Four people stand and stack crates on the deck of a harvester. This part is one half of its floor.

Sizes are from the deck's centreline and its front edge.

- **Frame:** 2,500 long and 1,050 to the outer edge, which is a tube 40 wide. Cross beams 40 wide are centred at 20, 512, 1,004, 1,496, 1,988 and 2,480. Stringers 40 wide run between them, centred at 0, 370 and 740.
- **Threads in the beams, M6:** for the floor at 100 and 900 out, on the first, third and last beams. For a crate stand's feet at 523 and 587 out, on the first two.
- **Post:** 40 square, centred 760 out and 20 back; it stands up through the floor.
- **Guard posts:** 40 square, welded against the frame's ends and rising past the floor. Two stand at the rear end, centred 240 and 960 out. The machine's right half has one more at its front end, 960 out.
- **Other half:** it meets this one on the centreline.

The deck is rated for 1,000 kg in all; allow 1 kN under one foot. The floor must lift out for access, and the machine has to stay light. 50 a year.

Weight and lifting out decide the material. In 4 mm aluminium 5052 a half weighs 28 kg; in steel of the same thickness it would be over 80.

The widest gap between stringers is 330. If a 1 kN foot load spreads over a strip as wide as that span, the stress is 1,000 x 330/4 over 880 mm³, or 94 MPa. That is about half of yield.

The blank is laser-cut to 1,045 x 2,494, which leaves 1 mm at the centreline, 4 at the outer edge and 3 at each end. Six 6.6 mm holes hold it down and four more pass the crate stand's screws. A notch 56 wide and 45 deep clears the post by 8 mm, so the floor lifts off its frame without catching on it. Nothing is folded, so the same blank turned over serves the other side. Its edges are broken for the hands that lift it.

The room at the ends is for the guard posts. Those at the two ends of the right half stand 2,500 apart, so a blank as long as the frame would have no room at all, and a small error in the welding would jam it.

The bare sheet is smooth, and wet leaves make it slippery. So grit-faced anti-slip tape, in strips 50 wide and no more than 50 apart, is stuck lengthwise on the degreased upper face of each half, and a boot always stands partly on grit. The strips are cut clear of the screws and of the crate stand's feet, which sit on bare metal. The tape adds about 1 kg to a half, and is replaced when it wears smooth or lifts. The blank stays the same for both sides.

The model, in CadQuery, is of the blank without its tape:

```python
"""Deck plate. The origin is on its underside, 525 out from the deck's centreline and 1,250 back from the frame's front edge; x points outward, y rearward. Anti-slip tape, not drawn, goes on the face that lies up."""

import cadquery as cq

SIDES = (1, -1)  # left, right
CLEAR = {3: 3.4, 5: 5.5, 6: 6.6, 8: 9, 10: 11, 12: 13.5, 14: 15.5, 16: 17.5}  # clearance holes
EDGE_BREAK, LONG_EDGE = 0.3, 100  # laser-cut metal is broken this much; it is drawn on the long edges of the large panels
DECK_Y = 5250
DECK_L = 2500
DECK_W = 2100
DECK_PITCH = 492
DECK_BEAM_Y = [DECK_Y + (k - 2.5) * DECK_PITCH for k in range(6)]
DECK_SCREW_X = (100, 900)
CREW_X = 760
STAND_X = 555
STAND_SCREW = 32
STAND_SCREWS = [(s * STAND_X + k * STAND_SCREW, y) for s in SIDES for k in SIDES for y in DECK_BEAM_Y[:2]]


def deck_panel():
    middle = DECK_W / 4
    notch = (
        cq.Workplane("XY", origin=(CREW_X - middle - 28, -DECK_L / 2 - 10, 0))
        .box(56, 58, 4, centered=False)
        .edges("|Z")
        .fillet(4)
    )
    holes = [(x - middle, y - DECK_Y) for x in DECK_SCREW_X for y in DECK_BEAM_Y[::5] + DECK_BEAM_Y[2:3]]
    holes += [(x - middle, y - DECK_Y) for x, y in STAND_SCREWS if x > 0]
    return (
        cq.Workplane("XY", origin=(1 - middle, 3 - DECK_L / 2, 0))
        .box(DECK_W / 2 - 5, DECK_L - 6, 4, centered=False)  # 3 free at each end, between the guard posts
        .edges("|Z")
        .fillet(5)
        .cut(notch)
        .faces(">Z")
        .workplane(origin=(0, 0, 0))
        .pushPoints(holes)
        .hole(CLEAR[6])
    )


panel = deck_panel()

result = panel.edges().filter(lambda e: e.Length() > LONG_EDGE).chamfer(EDGE_BREAK)
```
